Design the outer winding of one phase of a 100 kVA, 50 Hz transformer: 400 V at 5.13 V a turn, carrying 144 / 1.732 = 83 A continuously and about 2.4 kA in a short circuit until a breaker opens. It is wound on an insulating barrier 152 x 320 mm outside, with 33 mm corner radii, and conductors must keep 12 mm from both ends of a coil 334 mm high. At half the build, a 12 mm air duct 86 mm wide opens at the front and back, with corner sticks as its side walls. Two leads, 25 x 4.76 mm, are welded on at the back, in the first and last layers, 24 mm to one side of the axis and 52 mm to the other; they reach 40 mm below the coil's top. Coils stand at 220 mm pitch. Air cools them unaided, class F applies, and weight and metal price matter. 1,800 a year.

400 / 5.13 gives 78 turns. I use enamelled aluminium strip, 14 x 5 mm, at 83 / 70 = 1.2 A/mm². Copper of equal resistance would weigh about twice as much and cost more, and the pitch leaves room for the larger section.

Four layers with resin-dotted aramid between them build 22 mm. On the flanks they lie tight, making the winding 196 mm wide, so 24 mm stays between neighbours for wrap and air. Only the ends grow by the 12 mm duct, which has two layers on each side of it, so every layer is at most one layer from its air. Curved shoulders lead the strip from the straight flanks over the sticks to the flat ends.

The first and last layers are two turns short. That frees a band 28 mm deep right round each of them. At the lead it stays open as a notch 37 mm wide: the lead plus 6 mm a side for the weld bead. The rest of the band, drawn as winding, must be filled with glass tape to the strip's 5 mm, or the second layer's top turns and the wrap have no bed there. The leads thus lie within the build.

In a short circuit I estimate 38 MPa of bending in the flat sides if varnish bonds the layers as one, still to be tested.

The part in FreeCAD (millimetres):

```python
"""Primary winding. Enamelled aluminium strip, wound on the barrier, with a duct after the second layer.
The first and last layers are two turns short, for the leads, which lie on pads of 0.5 aramid."""

import math

import FreeCAD as App
import Part
from FreeCAD import Vector

PLATE = 4.76
LINER = 1
FOOT_H = 57
LIMB = 86
STACK = 186
WINDOW_H = 358
CORE_H = WINDOW_H + 2 * LIMB
CORE_Z = FOOT_H + LINER
MID_Z = CORE_Z + CORE_H / 2
PAD_T = 4
WEDGE_T = 3
CLAMP_IN = STACK / 2 + PAD_T
COIL_H, SHOULDER = 334, 127
MARGIN = 12                                 # from the conductor to the coil's end
COIL_Z, WINDING_H = MID_Z - COIL_H / 2, COIL_H - 2 * MARGIN
COIL_TOP = COIL_Z + COIL_H
BORE_X, BORE_Y, BORE_R = 45, CLAMP_IN + WEDGE_T, 2
FORMER_T = 3
FORMER_END = 8
FORMER_X, FORMER_Y, FORMER_R = BORE_X + FORMER_T, BORE_Y + FORMER_END, BORE_R + FORMER_T
SECONDARY_T = 26
PRIMARY_T = 22
BARRIER_T = 2
DUCT = 12                                   # the builds of the windings place the ducts
BARRIER_OUT = SECONDARY_T + BARRIER_T
UNDER_DUCT = (SECONDARY_T / 2, SECONDARY_T, BARRIER_OUT + PRIMARY_T / 2)  # what is wound on the former before each duct
PRIMARY_Y = FORMER_Y + BARRIER_OUT + 2 * DUCT
OUTER_X, OUTER_Y = FORMER_X + BARRIER_OUT + PRIMARY_T, PRIMARY_Y + PRIMARY_T + DUCT
OUTER_FLAT = 80
PRIMARY_R = 16
WELD_LAND = 6
LEAD_W = 25
LEAD_Z = 450
LEAD_START_X, LEAD_END_X = -24, 52          # from the coil's axis


def outline_face(*arcs):
    """A face alike in its four quarters. The arcs (x, y, radius, start, end) round one corner, from side to end."""
    corner = []
    for x, y, r, start, end in arcs:
        angles = (start, (start + end) / 2, end)
        corner.append([Vector(x + r * math.cos(a), y + r * math.sin(a), 0) for a in angles])
    mirrored = [[Vector(-p.x, p.y, 0) for p in reversed(points)] for points in reversed(corner)]
    quarters = [corner, mirrored]
    quarters += [[[Vector(-p.x, -p.y, 0) for p in points] for points in quarter] for quarter in quarters]
    edges = []
    for i, quarter in enumerate(quarters):
        edges.append(Part.LineSegment(quarters[i - 1][-1][-1], quarter[0][0]).toShape())
        edges += [Part.Arc(*points).toShape() for points in quarter]
    return Part.Face(Part.Wire(edges))


def turn_outline(build=0, ducts=0):
    """The coil when so much is wound on the former: alike all round, and longer by the ducts at its ends."""
    r = FORMER_R + build
    return outline_face((FORMER_X + build - r, FORMER_Y + build + ducts * DUCT - r, r, 0, math.pi / 2))


def outer_outline(radius, grow=0):
    """Straight sides in the core's windows, curved shoulders, and flat ends over the ducts."""
    across, along = OUTER_X - OUTER_FLAT, OUTER_Y - SHOULDER
    bend = (across ** 2 + along ** 2) / (2 * across)    # the shoulder's radius, tangent to the side
    bend_x = OUTER_X - bend
    turn = math.asin((along - radius) / (bend - radius))  # where the shoulder runs into the corner's fillet
    fillet_x = bend_x + (bend - radius) * math.cos(turn)
    return outline_face((bend_x, SHOULDER, bend + grow, 0, turn),
                        (fillet_x, OUTER_Y - radius, radius + grow, turn, math.pi / 2))


def duct_room(n):
    """What duct n and its sticks take up at both ends; the sticks' tails stop short of a feather edge."""
    build = UNDER_DUCT[n]
    room = turn_outline(build, n + 1) if n < 2 else outer_outline(PRIMARY_R, -PRIMARY_T / 2)
    y = FORMER_Y - FORMER_R + n * DUCT + (FORMER_R + build) / 4
    room = room.cut(Part.makePlane(2 * OUTER_X, 2 * y, Vector(-OUTER_X, -y, 0)))
    return room.cut(turn_outline(build, n))


def shell(outside, insides, z, height):
    face = outside
    for inside in insides:
        face = face.cut(inside)
    return face.translated(Vector(0, 0, z)).extrude(Vector(0, 0, height))


def lead_room(land=0):
    """Pockets for the leads, open to the bore at the start and to the outside at the end."""
    width, height = LEAD_W + 2 * land, COIL_TOP - LEAD_Z
    return [Part.makeBox(width, 2 * PLATE, height, Vector(x - width / 2, y - PLATE, COIL_H - height))
            for x, y in ((LEAD_START_X, PRIMARY_Y), (LEAD_END_X, OUTER_Y))]


winding = shell(outer_outline(PRIMARY_R), [turn_outline(BARRIER_OUT, 2), duct_room(2)], MARGIN, WINDING_H)
for room in lead_room(WELD_LAND):
    winding = winding.cut(room)

result = winding
Part.show(result)
```
